The top run of a rubber track hangs free between two drums and can sway sideways. This part stands beside it and fends it off.

- Datum: the midpoint between two M4 screws, 8.4 mm apart on a level line.
- They pass into a block with an upright face 30 mm wide, from 4.5 below the datum to 7.5 above.
- The track's edge runs 3.5 mm inside that face. Its lugs reach 26.5 above the datum and pass in both directions.
- The part rises through a slot in a plastic cover, 30.6 mm wide.
- Contact is occasional rubbing; horns inside the track take the steady side thrust.
- Mud, stones and rain, with no repainting.
- 8,000 a year.

Rubbing rubber and grit would soon strip a coating, so I use bare 304 stainless, 2 mm thick.

The tab reaches 34.5 mm above its screws, 8 mm over the lugs, so a track that bounces still meets metal. A flat 17 mm wide faces the track. Both sides flare away from it by 25°, because lugs arrive from either direction and would catch on a square edge. The flares also stiffen the upright. Over them the tab is 29.4 mm wide and passes the slot.

The section is the same all the way up. At 8,000 a year that suits a progressive die: strip is notched, flared, pierced with two 4.5 mm holes and cut off at 39.5 mm.

The model, in build123d:

```python
"""Guide tab."""

from math import cos, radians, sin
from build123d import *

TAB_T = 2
TAB_FOOT = 106.5
TAB_TOP = 146
TAB_FLAT, TAB_FLARE, TAB_ANGLE, TAB_BEND_R = 17, 5, 25, 2
TAB_SCREW_Z, TAB_SCREW_DY = 111.5, 4.2
CELL_PITCH = 19
CELLS_ACROSS = 3
CELLS_ALONG = 4
LINK_T = 0.3
SIDES = (-1, 1)


def polar(r, angle):
    return r * cos(radians(angle)), r * sin(radians(angle))


def polygon(points, radius=0):
    """A face through the points, taken counter-clockwise, with round corners."""
    points = [tuple(p)[:2] for p in points]
    turn = sum(a[0] * b[1] - a[1] * b[0] for a, b in zip(points, points[1:] + points[:1]))
    with BuildSketch() as sketch:
        Polygon(*(points if turn > 0 else points[::-1]), align=None)
        if radius:
            fillet(sketch.vertices(), radius)
    return sketch.face()


def patch(x0, x1, y0, y1, radius=0):
    return polygon([(x0, y0), (x1, y0), (x1, y1), (x0, y1)], radius)


CELL_YS = [(k - (CELLS_ALONG - 1) / 2) * CELL_PITCH for k in range(CELLS_ALONG)]
LINK_W = 50
STRIP_W = 12
STRIP_TAB = (20, 5)
GUARD = (57.5, 73)
TAB_OUT = GUARD[1] / 2 - CELL_YS[-1]


def make_cell_strip():
    """A connecting strip for battery cells; the guide tab doesn't use it."""
    with BuildPart() as strip:
        with BuildSketch():
            RectangleRounded(LINK_W, STRIP_W, 2)
            with GridLocations(CELL_PITCH, 0, CELLS_ACROSS - 1, 1):
                Circle(1.5, mode=Mode.SUBTRACT)
        extrude(amount=LINK_T)
        with BuildSketch(Plane.YZ):
            for inset, mode in ((0, Mode.ADD), (LINK_T, Mode.SUBTRACT)):
                add(patch(-10, TAB_OUT + LINK_T - inset, inset, 10, 2 * LINK_T - inset), mode=mode)
            add(patch(STRIP_W / 2, 20, 0, STRIP_TAB[1]), mode=Mode.INTERSECT)
        extrude(amount=STRIP_TAB[0] / 2, both=True)
    return strip.part


strip = make_cell_strip()

# X across, Y up from its screws, Z away from the track
def strip(z):
    r, out = TAB_BEND_R + TAB_T - z, Vector(*polar(TAB_FLARE, TAB_ANGLE))
    mid, end = (Vector(TAB_FLAT / 2, TAB_BEND_R + TAB_T) + Vector(*polar(r, a - 90)) for a in (TAB_ANGLE / 2, TAB_ANGLE))
    return (TAB_FLAT / 2, z), mid, end, end + out

with BuildPart() as tab:
    with BuildSketch(Plane.XZ.offset(TAB_SCREW_Z - TAB_TOP)):
        with BuildLine():
            faces = [strip(z) for z in (0, TAB_T)]
            for start, mid, end, tip in faces:
                Line((0, start[1]), start)
                ThreePointArc(start, mid, end)
                Line(end, tip)
            Line(faces[0][3], faces[1][3])
            Line((0, 0), (0, TAB_T))
        make_face()
        mirror(about=Plane.YZ)
    extrude(amount=TAB_TOP - TAB_FOOT, dir=(0, -1, 0))
    with Locations(*[(way * TAB_SCREW_DY, 0) for way in SIDES]):
        Hole(2.25)

result = tab.part
```
